Behind the rider of a stand-on tractor rises a tubular steel hoop with two uprights in it. The uprights are round tubes, 22 mm across, with their axes 344 mm apart. They need a tie between them, meeting each at a height of 1,478 mm above the floor. On the outer side of each upright, a 16 mm round stay comes up from the hoop and ends at nearly the same height. The tie should carry on the line of these stays in a shallow arch, as the other crossbars of the hoop are arched too. A rider may grab it or lean on it with 400 N at its middle. It is used indoors and touched by hand, so it must have no sharp edges. One per tractor, 150 a year.

Solid S235 rod of 16 mm matches the stays, so the line runs through the uprights without a change of thickness. The clear span is 322 mm. With welded ends, 400 N at the middle bends the rod by 400 x 322 / 8 = 16 N m, or 40 MPa. Even with ends that gave no support in bending, it would be 80 MPa.

The arch is one bend of 1,200 mm radius between two straight ends, and rises 9 mm at the middle. The ends slope by less than 5°, so they are cut square rather than mitred. To allow for that slope, each end stops 0.7 mm short of the upright at the rod's axis. The upper corner of the cut then just clears the tube, and the weld fills the rest. At the rod's front and rear, where the tube curves away, the gap grows to 4.1 mm, and the weld must fill it out to the rod's surface. Round stock leaves no edge for the hand, and powder coat covers it with the hoop.

The model, in FreeCAD:

```python
"""Upper rod. z = 0 is where its axis meets the uprights, 1,478 mm above the floor; x = 0 is midway between them."""

import math
import FreeCAD as App
import Part
from FreeCAD import Vector

BAR_D = 22
ROD_D = 16
UPRIGHT_X = 172

ROD_END = UPRIGHT_X - BAR_D / 2 - 0.7
ROD_LINE = [Vector(-ROD_END, 0, 0), Vector(0, 0, 13), Vector(ROD_END, 0, 0)]
BEND_R = 1200

# Centre line: two straights, tangent to the bend between them
start, corner, end = ROD_LINE
slope = math.atan2(corner.z, ROD_END)
reach = BEND_R * math.tan(slope)
bend_x = reach * math.cos(slope)
bend_z = corner.z - reach * math.sin(slope)
bend_start = Vector(-bend_x, 0, bend_z)
bend_top = Vector(0, 0, corner.z - BEND_R * (1 / math.cos(slope) - 1))
bend_end = Vector(bend_x, 0, bend_z)

line = Part.Wire([
    Part.LineSegment(start, bend_start).toShape(),
    Part.Arc(bend_start, bend_top, bend_end).toShape(),
    Part.LineSegment(bend_end, end).toShape(),
])

section = Part.Wire(Part.Circle(start, corner - start, ROD_D / 2).toShape())
rod = line.makePipeShell([section], True, False)

result = rod
Part.show(result)
```
